A wall-climbing robot carries its tool slide ahead of its frame. This arm joins the frame's right side plate to the plate that holds the slide. Datum: middle plane, wheel axle line, wall; x right, y rearward, z off the wall, in mm.

- Side plate: x 56 to 68. Its top edge is at z 213 back from y −42; its front edge slopes from there to y −90, z 181, then drops to z 168. The corners at z 213 and z 181 are rounded to a radius of 6.
- Its M6 threads: top edge at x 62, y 0 and −20; inner face at y −59, z 191 and y −77, z 181.
- Slide plate: rear face at y −148, M6 screws from the front at x 58, z 168 and 200.
- Keep clear of cables inside x 44 and a mast foot behind y 12.
- Load: up to 310 N along z, acting at y −401.
- Outdoors, wet. 40 a year.

The arm has to reach 58 mm past the side plate and carry 310 N far ahead of it. I mill it from 20 mm 6061-T6, x 48 to 68, which keeps it clear of the cables.

A 12 mm deep rebate takes the side plate, so the outer faces are flush and the arm sits on the plate's top edge. The rebate leaves 0.6 mm of play at the front, so only the top edge sets its height. Two M6 screws go down into that edge, with counterbored heads; two countersunk ones go sideways through the remaining 8 mm.

Apart from the screw holes, the weakest section lies at the front of the rebate, where only 8 mm of the lower half remain. There 310 N × 313 mm = 97 N m, over about 1,200 mm³, gives 81 MPa, far below the alloy's yield of about 275. The front end deepens to 72 mm, with two M6 threads for the slide plate.

The part in build123d (millimetres):

```python
"""Right nose arm."""

import math
from collections import namedtuple
from build123d import *

X, Y, Z = Vector(1, 0, 0), Vector(0, 1, 0), Vector(0, 0, 1)
SOCKET = "ISO4762"
SUNK = "ISO10642"
PITCH = {3: 0.5, 4: 0.7, 5: 0.8, 6: 1, 8: 1.25, 10: 1.5, 12: 1.75, 14: 2, 16: 2, 20: 2.5}
CLEARANCE = {3: 3.4, 4: 4.5, 5: 5.5, 6: 6.6, 8: 9}
COUNTERBORE = {3: 6.5, 4: 8, 5: 10, 6: 11, 8: 15}
SUNK_HEAD = 2.24  # times the thread
Screws = namedtuple("Screws", "kind size length seats way grip")


def pair(value):
    return -value, value


def grid(xs, ys, zs):
    """All points with these coordinates; each is one number or several."""
    xs, ys, zs = (v if isinstance(v, (tuple, list, range)) else (v,) for v in (xs, ys, zs))
    return [(x, y, z) for x in xs for y in ys for z in zs]


CHEEK_X = 56
CHEEK_T = 12
CHEEK_TOP = 213
CHEEK_MID = CHEEK_X + CHEEK_T / 2
CHEEK_FRONT = [(-42, CHEEK_TOP, 6), (-90, 181, 6), (-90, 160)]
ARM_W = 20
ARM_TOP = 228
NOSE_PLATE_Y = -148
NOSE_WEB_T = 7.8
ARM_OUTLINE = [(8, CHEEK_TOP), (8, ARM_TOP), (-42, ARM_TOP), (-88, 197, 7), (-122, 197, 7), (-143, ARM_TOP), (NOSE_PLATE_Y, ARM_TOP), (NOSE_PLATE_Y, 156),
               (-135, 156), (-82, 172), (-54, 182, 14), (-43, CHEEK_TOP, 5)]
ARM_TOP_SCREWS = Screws(SOCKET, 6, 20, grid(CHEEK_MID, (0, -20), ARM_TOP - 6.5), -Z, ARM_TOP - 6.5 - CHEEK_TOP)
ARM_SIDE_SCREWS = Screws(SUNK, 6, 20, [(CHEEK_X + CHEEK_T - ARM_W, y, z) for y, z in ((-59, 191), (-77, 181))], X, ARM_W - CHEEK_T)
NOSE_SCREWS = Screws(SUNK, 6, 20, grid(pair(58), NOSE_PLATE_Y - NOSE_WEB_T, (168, 200)), Y, NOSE_WEB_T)
Bore = namedtuple("Bore", "at way d depth through thread pitch length sink fit flat", defaults=(True, 0, 0, 0, 0, False, False))
LAST_DRILLED = {}  # the last piece as it was before its holes, and these holes; the machines' programs start from them


def place(origin, way=Z, x_dir=None):
    """A place whose z axis points that way."""
    return Plane(origin, x_dir=x_dir, z_dir=way).location


def face_of(points):
    """A face through corners (a, b) or (a, b, radius)."""
    corners = [Vector(*p[:2]) for p in points]
    runs = []
    for k, (point, corner) in enumerate(zip(points, corners)):
        radius = point[2] if len(point) > 2 else 0
        back, on = (corners[k - 1] - corner).normalized(), (corners[(k + 1) % len(corners)] - corner).normalized()
        half = math.radians(back.get_angle(on)) / 2
        middle = corner + (back + on).normalized() * (radius / math.sin(half) - radius) if radius else None
        runs.append((corner + back * (radius / math.tan(half)), middle, corner + on * (radius / math.tan(half))))
    edges = []
    for (start, middle, end), (following, _, _) in zip(runs, runs[1:] + runs[:1]):
        edges += [Edge.make_three_point_arc(start, middle, end)] if middle is not None else []
        edges += [Edge.make_line(end, following)] if (following - end).length > 1e-6 else []
    face = Face(Wire(edges))
    return face if face.normal_at().Z > 0 else -face


def outline(points, mode=Mode.ADD):
    add(face_of(points), mode=mode)


def bore_solid(hole):
    r, end = hole.d / 2, hole.depth + 0.2 * hole.through
    mouth = hole.thread / 2 or r
    wall = [(hole.sink / 2, -0.2), (hole.sink / 2, 0), (mouth, hole.sink / 2 - mouth)] if hole.sink else [(mouth, -0.2 * hole.through)]
    wall += [(mouth, hole.length), (r, hole.length), (r, end)] if hole.thread and not hole.through else [(mouth, end)]
    tip = end if hole.through or hole.flat else end + 0.6 * r
    return Solid.revolve(Plane.XZ * face_of([(0, wall[0][1]), *wall, (0, tip)]), 360, Axis.Z).moved(place(hole.at, hole.way))


def drill(*rows):
    """The holes of a piece, its last feature."""
    builder, holes = BuildPart._get_context(), [hole for row in rows for hole in row]
    LAST_DRILLED.update(blank=builder.part, holes=holes)
    for row in rows:
        add([bore_solid(hole) for hole in row], mode=Mode.SUBTRACT)


def holes(points, way, d, depth, **how):
    return [Bore(Vector(p), way, d, depth, **how) for p in points]


def recess(points, way, d, depth):
    return holes(points, way, d, depth, through=False, flat=True)


def tap(points, way, size, length, through=False, pitch=None):
    pitch = pitch or PITCH[size]
    return holes(points, way, round((size - pitch) * 20) / 20, length + 2 * pitch * (not through), through=through, thread=size, pitch=pitch, length=length)


def shifted(screws, distance):
    return [Vector(p) + screws.way * distance for p in screws.seats]


def passing(screws, start=0, thick=None, sunk_by=0):
    """Clearance holes, with their countersinks or counterbores, in the piece that begins at start under the heads."""
    sink = round(SUNK_HEAD * screws.size + 0.05, 1) if screws.kind == SUNK and not start else 0
    through = holes(shifted(screws, start), screws.way, CLEARANCE[screws.size], thick or screws.grip - start, sink=sink)
    return through + (recess(shifted(screws, -sunk_by), screws.way, COUNTERBORE[screws.size], sunk_by) if sunk_by else [])


def holding(screws, through=0):
    """The tapped holes of these screws; through: the thickness, where they go right through."""
    length = through or math.ceil(screws.length - screws.grip + 1.5 * PITCH[screws.size])
    return tap(shifted(screws, screws.grip), screws.way, screws.size, length, bool(through))


def across(screws):
    """The same screws on the other side of the robot."""
    return screws._replace(seats=[(-p[0], p[1], p[2]) for p in map(tuple, screws.seats)], way=Vector(-screws.way.X, screws.way.Y, screws.way.Z))


def only(screws, side):
    return screws._replace(seats=[p for p in screws.seats if p[0] * side > 0])


side = 1

hand, outer = (lambda screws: screws) if side > 0 else across, side * (CHEEK_X + CHEEK_T)
with BuildPart() as arm:
    with BuildSketch(Plane.YZ.offset(outer)):
        outline(ARM_OUTLINE)
    extrude(amount=-side * ARM_W)
    with BuildSketch(Plane.YZ.offset(outer)):  # rebate for the cheek, with play ahead of it
        outline([(20, CHEEK_TOP), *((y - 0.6, *rest) for y, *rest in CHEEK_FRONT), (20, CHEEK_FRONT[-1][1])])
    extrude(amount=-side * CHEEK_T, mode=Mode.SUBTRACT)
    drill(passing(hand(ARM_TOP_SCREWS), sunk_by=6.5), passing(hand(ARM_SIDE_SCREWS)), holding(only(NOSE_SCREWS, side)))

result = arm.part
```
